The torso of a small indoor walking toy is a box, and this piece closes its left and right sides; we need 20,000 a year. Measure from the crank axis, y forward, z up. The floor's top is at z = -12.5 and the roof's underside at 56.5, both 2.5 mm thick and running from y = -29 to the chest at 17. Their edges are notched for this piece at y = -6.6 to 8.1 (floor), and -24.6 to -18.4 and -5.1 to 17 (roof). Two cross walls, 2.5 mm thick within 6 %, bring tabs 8 mm high at y = -14.5, z = 4.5 and 41.5, and 18.5 mm high at y = 13.25, z = 22.5. Each wall may push up or down with 21 N. An 8 mm hub turns at the axis, a 2 mm rod crosses at z = 55, and on the left a level switch lever, 4.4 mm wide, swings out about y = -24.5, z = -4.8. Shut, it slants out to the rear past the right side, and its front edge crosses that side's inner face at y = -28.4.

Everything here lies in one plane, so I cut it from 2.5 mm plywood by laser, with its outer face printed first. The slots for the cross walls are 2.65 mm wide, which takes the thickest ply, and 0.2 mm shorter than the tabs, so the walls press in lengthwise. If one tab end takes all of the 21 N, it bears on 1.9 x 2.5 mm beside its rounded corner, about 4 MPa, which ply carries easily.

The tabs for roof and floor slip into their notches with about 0.1 mm at each closed end, where they have 0.6 mm corners as a lead-in. The hub gets a 9 mm hole, 0.5 mm clear all round, and the rod a 2.1 mm hole. The lever leaves by a notch in the rear edge, 3.5 mm high and 9.5 mm deep. On the left, the lever takes 6.7 mm of that depth when it stands straight out, and the rest lets it swing 13° further before it stops. The right needs a little of the depth, since the shut lever reaches 0.6 mm into its rear edge. With the same notch in both, one outline serves left and right, mirrored on the printed sheet so that the print faces outward.

The model, in CadQuery:

```python
"""Side plate, drawn flat from the crank axis: the program's x is y forward, its y is z up."""

import cadquery as cq

T = 2.5  # laser ply
GRIP = 0.2  # a pressed tab is so much longer than its slot, twice the laser's scatter
SLOT = T + 0.15  # a slot's width across the ply, whose thickness varies by 6 %
TAB_R = 0.6  # lead-in on the corners of tabs
REAR_Y, FRONT_Y = -29, 17
FLOOR_Z, ROOF_Z = -12.5, 56.5
TOP_Z = ROOF_Z + T
ROOF_TABS = [(-24.5, -18.5), (-5, FRONT_Y)]
FLOOR_TAB = (-6.5, 8)
PARTITION_Y, MOTOR_PLATE_Y = -14.5, 13.25  # middles of the rear and front cross walls
PARTITION_TABS, PARTITION_TAB = (4.5, 41.5), 8
MOTOR_TAB_Z, MOTOR_TAB = 22.5, 18.5
HUB_HOLE = 9
LEVER_NOTCH_Z, LEVER_NOTCH = -5.25, (9.5, 3.5)
ROD_Z = 55
ROD_HOLE = 2.1


def span(x0, x1, y0, y1):
    """The corners of a rectangle, counter-clockwise."""
    (x0, x1), (y0, y1) = sorted((x0, x1)), sorted((y0, y1))
    return [(x0, y0), (x1, y0), (x1, y1), (x0, y1)]


def near(plate, *points):
    """The plate's upright edges nearest to the points."""
    edges = plate.edges("|Z")
    return plate.newObject([edges.edges(cq.selectors.NearestToPointSelector((*p, T / 2))).val() for p in points])


side = cq.Workplane("XY").polyline(span(REAR_Y, FRONT_Y, FLOOR_Z, ROOF_Z)).close().extrude(T)
for rear, front in ROOF_TABS:
    side = side.union(cq.Workplane("XY").polyline(span(rear, front, ROOF_Z, TOP_Z)).close().extrude(T))
side = side.union(cq.Workplane("XY").polyline(span(*FLOOR_TAB, FLOOR_Z - T, FLOOR_Z)).close().extrude(T))
side = near(side, *[(y, TOP_Z) for y in (*ROOF_TABS[0], ROOF_TABS[1][0])], *[(y, FLOOR_Z - T) for y in FLOOR_TAB]).fillet(TAB_R)

notch = (
    cq.Workplane("XY")
    .center(REAR_Y, LEVER_NOTCH_Z)
    .rect(2 * LEVER_NOTCH[0], LEVER_NOTCH[1])
    .extrude(T)
    .edges("|Z")
    .fillet(1.2)
)
side = side.cut(notch)
side = near(side, (REAR_Y, FLOOR_Z), *[(REAR_Y, LEVER_NOTCH_Z + s * LEVER_NOTCH[1] / 2) for s in (-1, 1)]).fillet(1.2)

openings = (
    cq.Workplane("XY")
    .pushPoints([(PARTITION_Y, z) for z in PARTITION_TABS])
    .rect(SLOT, PARTITION_TAB - GRIP)
    .extrude(T)
    .moveTo(MOTOR_PLATE_Y, MOTOR_TAB_Z)
    .rect(SLOT, MOTOR_TAB - GRIP)
    .extrude(T)
    .moveTo(0, 0)
    .circle(HUB_HOLE / 2)
    .extrude(T)
    .moveTo(0, ROD_Z)
    .circle(ROD_HOLE / 2)
    .extrude(T)
)

result = side.cut(openings)
```
